The lower panel of a rolling whiteboard needs a stiff frame to carry cloth and sound-absorbing foam. It also backs the brackets that prop a shelf. Datum: middle of the frame's lower edge.

- Below: a rail 15 mm thick with a flat top, glued on.
- Sides: post grooves 17.5 mm wide, inner faces 1,464 mm and floors 1,480 mm apart.
- Above: a rail with its underside at 454 mm. Behind the panel it has a lip 3 mm thick down to 430 mm, with countersunk 4.5 mm holes at x = 0, ±275, ±550 and 438 mm up, for 4 x 16 mm wood screws.
- Cloth: 1 mm on both faces, two layers over the top and side edges.
- Brackets in front at x = 0 and ±550: heels 30 mm wide from 389 to 412 mm up, each pressing with up to 600 N. An 8 mm sleeve nut passes through at 399 mm.

As much of the area as possible should be foam. 1,500 a year, dry indoor use.

A flat frame with large openings comes straight from one board, so it is routed from 15 mm MDF with no corner joints. With cloth on both faces it is 17 mm thick and enters the grooves. Its 1,474 mm width plus four layers of cloth makes 1,478 mm. Its 451 mm height leaves room for two layers and 1 mm below the upper rail.

Two windows of 647 x 321 mm take the foam. The head above them is 90 mm high, from 361 to 451 mm, so that all three bracket heels press on solid board. The stiles are 60 mm wide and the sill 40 mm.

Holes of 8.2 mm pass the sleeve nuts. Five 2.8 mm pilot holes in the back meet the lip. They are 12.5 mm deep. Past 3 mm of lip and 1 mm of cloth, the 16 mm screws go 12 mm into the board, so no screw comes through under the front cloth.

The top and side edges are rounded to 2 mm where the cloth turns. The lower edge stays square for the glue joint.

The model, in FreeCAD:

```python
"""Panel frame, lying on its back: Y points up the panel and Z to its front. The origin is the middle of the lower edge, on the back face."""

import FreeCAD as App
import Part
from FreeCAD import Vector

WIDTH = 1500
POST_W = 18
GROOVE_D = 8
INNER = WIDTH - 2 * POST_W
SPAN = INNER + 2 * GROOVE_D
PANEL_W = SPAN - 2
SHELF_T = 12
SHELF_TOP = 747
EDGE_R = 2
SHELF_Z = SHELF_TOP - SHELF_T
BRACKET_PITCH = 550
HEEL_Z = 636
STUD_UP = 10
STUD_HOLE = 8.2
BRACKET_X = (-BRACKET_PITCH, 0, BRACKET_PITCH)
STUD_Z = HEEL_Z + STUD_UP
PANEL_Z = 186
FRAME_T = 15
CLOTH_T = 1
PILOT_D = 2.8
PILOT_L = 12.5
STILE, FRAME_HEAD, FRAME_SILL, WINDOW_R = 60, 90, 40, 7
FRAME_W = PANEL_W - 4 * CLOTH_T
MID_H = 34
BOTTOM_H = 60
LIP_HOLE_Z = -16
MID_Z = SHELF_Z - MID_H
BOTTOM_Z = PANEL_Z + CLOTH_T
LIP_X, LIP_SCREW_Z = [k * BRACKET_PITCH / 2 for k in range(-2, 3)], MID_Z + LIP_HOLE_Z
FRAME_Z = BOTTOM_Z + BOTTOM_H
FRAME_H = MID_Z - 1 - 2 * CLOTH_T - FRAME_Z
WINDOW = ((FRAME_W - 3 * STILE) / 2, FRAME_H - FRAME_HEAD - FRAME_SILL)
WINDOW_AT = [(s * (WINDOW[0] + STILE) / 2, FRAME_SILL + WINDOW[1] / 2) for s in (-1, 1)]

frame = Part.makeBox(FRAME_W, FRAME_H, FRAME_T, Vector(-FRAME_W / 2, 0, 0))
turned_edges = [
    e for e in frame.Edges
    if e.BoundBox.ZLength < 1 and e.CenterOfMass.y > 1
]
frame = frame.makeFillet(EDGE_R, turned_edges)  # where the cloth turns in

windows = []
for x, y in WINDOW_AT:
    window = Part.makeBox(*WINDOW, FRAME_T, Vector(x - WINDOW[0] / 2, y - WINDOW[1] / 2, 0))
    corners = [e for e in window.Edges if e.BoundBox.ZLength > 1]
    windows.append(window.makeFillet(WINDOW_R, corners))

stud_holes = [
    Part.makeCylinder(STUD_HOLE / 2, FRAME_T, Vector(x, STUD_Z - FRAME_Z, 0))
    for x in BRACKET_X
]
pilots = [
    Part.makeCylinder(PILOT_D / 2, PILOT_L, Vector(x, LIP_SCREW_Z - FRAME_Z, 0))
    for x in LIP_X
]

result = frame.cut(windows + stud_holes + pilots)
Part.show(result)
```
